Between a gear motor's shaft and the drive wheel of a food cart sits a hub, which passes up to 0.5 N m and carries 35 N of wheel load. Distances run outward from the outer face of the shaft's 8 x 22 x 7 bearing: the 8 mm shaft ends at 12.5 mm, with a flat on its last 11 mm that leaves 7 mm; the wheel's disc has its inner face at 13 mm, four 3.4 mm holes on a 24 mm circle and a centring bore of 32.06 mm just inside that face, with a hollow of 48 mm diameter behind; and four screw heads, 1.65 mm high, stand round the bearing on a 28 mm circle. The wheel must come off without disturbing the motor, and two hubs a cart make 3,000 a year.

Steel suits this piece because everything hangs on short threads in it. Free-cutting bar is turned, drilled in a jig and blackened.

The body is 32 mm across, to centre the wheel, and ends at 13 mm, where the wheel's disc seats. Four M3 threads hold the wheel, so it comes off and leaves the hub in place.

Toward the bearing the body stops at 2.5 mm, which clears the screw heads by 0.85 mm. Only a nose of 11.5 mm diameter goes on to the bearing, small enough to touch the inner ring alone.

An M4 set screw, 8 mm out from the bearing, presses on the shaft's flat. The 12 mm wall from bore to rim takes a 10 mm screw whole, so nothing stands out. It lies at 45° between the wheel's threads. The shaft can turn in the hub only if its flat pushes the screw back. It does so at the edge of the screw's flat tip, which is 2.5 mm across: at that lever of 1.25 mm, 0.5 N m is 400 N. Tightened to 1 N m, the screw presses with about 1,250 N, so it holds.

The model, in FreeCAD:

```python
"""Wheel hub. Z runs outward along the shaft; the bearing's outer face lies at z = 97 (MOUNT_OUT)."""

import math
import FreeCAD as App
import Part
from FreeCAD import Vector

WHEEL_PCD = 24
HUB_D = 32
HUB_IN = 99.5
HUB_OUT = 110
HUB_NOSE_D = 11.5
SET_SCREW_Y = 105
MOUNT_OUT = 97
SHAFT_D = 8
FAR = 400


def polar(radius, angle):
    return radius * math.cos(math.radians(angle)), radius * math.sin(math.radians(angle))


def bolt_circle(diameter, start=45):
    return [polar(diameter / 2, start + 90 * k) for k in range(4)]


def section(*points):
    """The half section of a turned piece, from radius and height."""
    corners = [Vector(r, 0, z) for r, z in points]
    return Part.Face(Part.makePolygon(corners + corners[:1]))


def hub_profile():
    nose, r = HUB_NOSE_D / 2, HUB_D / 2
    return [(nose, MOUNT_OUT), (nose, HUB_IN), (r - 0.5, HUB_IN), (r, HUB_IN + 0.5), (r, HUB_OUT - 0.5), (r - 0.5, HUB_OUT)]


half = section((SHAFT_D / 2, MOUNT_OUT + 0.3), (SHAFT_D / 2 + 0.3, MOUNT_OUT), *hub_profile(), (SHAFT_D / 2, HUB_OUT))
hub = half.revolve(Vector(0, 0, 0), Vector(0, 0, 1), 360)

holes = [Part.makeCylinder(1.5, FAR, Vector(x, y, -FAR / 2)) for x, y in bolt_circle(WHEEL_PCD, 0)]
holes.append(Part.makeCylinder(2, HUB_D, Vector(0, 0, SET_SCREW_Y), Vector(1, 1, 0)))
hub = hub.cut(holes)

result = hub
Part.show(result)
```
